A ball 32.5 mm across and 13 mm high hangs in a socket 22 mm high, above a side entry only 15.5 mm high; this part lies on the socket floor and stops the ball from dropping to the entry's level. Take the ball's axis on the floor as datum, with the entry's outer face 23 mm in front. Behind, a window at least 7 mm high narrows to 16 mm between two round posts of 2.2 mm radius, centred 10.2 mm either side and 26.5 mm back; just inside them is a recess 27 mm wide. A lineman hooks the part from behind and draws it back with 25 to 250 N until the ball can pass. It must hold itself in both positions, never come out, carry no line load and survive outdoors. One goes in each of 500,000 insulators a year.

It must be a spring, a spacer and its own latch, so I bend it from one strip of half-hard 304 stainless, 1.5 × 5.5 mm, on edge. At 5.5 mm high it keeps the ball's top about 3 mm above the entry's roof.

The strip forms a W: a middle nose, two front loops and two outer legs that leave through the window and turn in to an eye for the hook. Each leg has a notch that sits on a post. The 50° ramp in front lets a pull squeeze the legs together, and the 85° heel behind stops the clip when it is pushed home. Once fitted, the ramps' shoulders stand 10.7 mm from centre in an 8 mm half-opening, so each leg gives about 2.7 mm.

The loops measure 24.7 mm across and cannot pass the 16 mm window. A second waist catches the posts after 33 mm of travel. Opening force is estimated at 45 N and stress at 620 MPa. Soft strip would take a set. Both figures count on a preload, so the model shows the clip free, as it is bent: each outer leg stands 2° further open than when fitted, about 1.2 mm at its shoulder. Bent to its fitted shape, the clip would sit slack on the posts and open at about half the force, which may fall short of the 25 N asked. Inside radii are at least one thickness.

The model, in FreeCAD:

```python
"""W clip, drawn free, as it is bent; fitting squeezes its outer legs by the preload. Locked, it lies under the ball with its notches on the cheeks, the window's round posts; open, its loops stop against them."""

import FreeCAD as App
import Part
from FreeCAD import Vector
from math import asin, atan2, cos, radians, sin


def turned(x, y, angle):
    """The vector (x, y), turned about Z by an angle in degrees."""
    return App.Rotation(Vector(0, 0, 1), angle).multVec(Vector(x, y, 0))


ZINC = 0.1  # room for the galvanising on the posts
WINDOW_W = 16
CHEEK_R = 2.2
CHEEK_Y = 26.5
CHEEK_X = WINDOW_W / 2 + CHEEK_R
CLIP_T, CLIP_H, CLIP_TRAVEL = 1.5, 5.5, 33
NOSE, NOSE_R = Vector(0, 9.5, 0), 2.8
LOOP, LOOP_R = Vector(8, -13, 0), 3.6
PRELOAD = 2  # degrees by which each outer leg stands open before fitting; 0 draws the clip as fitted
RAMP, RAMP_L, STOP = 50, 1.2, 85  # each cheek sits in a notch, between a ramp that opens and a heel that stops
HOOK, TAIL = Vector(9.5, 36, 0), Vector(6.8, 37.4, 0)  # the tails turn in to an eye; their gap lets the heels through the window
KINK_R, WAIST_R = 1.5 * CLIP_T, CHEEK_R + ZINC + CLIP_T / 2
CHEEK = Vector(CHEEK_X, CHEEK_Y, 0)
SHOULDER = CHEEK - turned(WAIST_R + KINK_R, RAMP_L, RAMP)
NOTCH = CHEEK - turned((WAIST_R - KINK_R) / cos(radians(RAMP + STOP) / 2), 0, (RAMP - STOP) / 2)
HEEL = CHEEK - turned(WAIST_R + KINK_R, 0, -STOP)
CLIP_BENDS = [(NOSE, -NOSE_R), (LOOP, LOOP_R), (CHEEK - Vector(0, CLIP_TRAVEL, 0), -WAIST_R),
              (SHOULDER, KINK_R), (NOTCH, -KINK_R), (HEEL, KINK_R), (HOOK, KINK_R), (TAIL, 0)]
# The bends above are in their fitted places; those of the outer leg open about its loop
CLIP_BENDS[2:] = [(LOOP + turned(c.x - LOOP.x, c.y - LOOP.y, -PRELOAD), r) for c, r in CLIP_BENDS[2:]]


def clip_side(offset):
    """Arcs and straights of half the clip, at an offset to the right of its middle line, and their two ends."""
    edges, points = [], []
    heading = 0
    for (a, ra), (b, rb) in zip(CLIP_BENDS, CLIP_BENDS[1:]):
        way = b - a
        next_heading = atan2(way.y, way.x) - asin((rb - ra) / way.Length)
        middle = (heading + next_heading) / 2
        arc = [a + Vector(sin(h), -cos(h), 0) * (ra + offset) for h in (heading, middle, next_heading)]
        end = b + Vector(sin(next_heading), -cos(next_heading), 0) * (rb + offset)
        edges += [Part.Arc(*arc).toShape(), Part.makeLine(arc[2], end)]
        points += [arc[0], end]
        heading = next_heading
    return edges, points[0], points[-1]


right, right_nose, right_tail = clip_side(CLIP_T / 2)
left, left_nose, left_tail = clip_side(-CLIP_T / 2)
outline = Part.Wire(right + [Part.makeLine(right_tail, left_tail)]
                    + left[::-1] + [Part.makeLine(left_nose, right_nose)])
half = Part.Face(outline).extrude(Vector(0, 0, CLIP_H))
clip = half.fuse(half.mirror(Vector(0, 0, 0), Vector(1, 0, 0))).removeSplitter()

result = clip
Part.show(result)
```
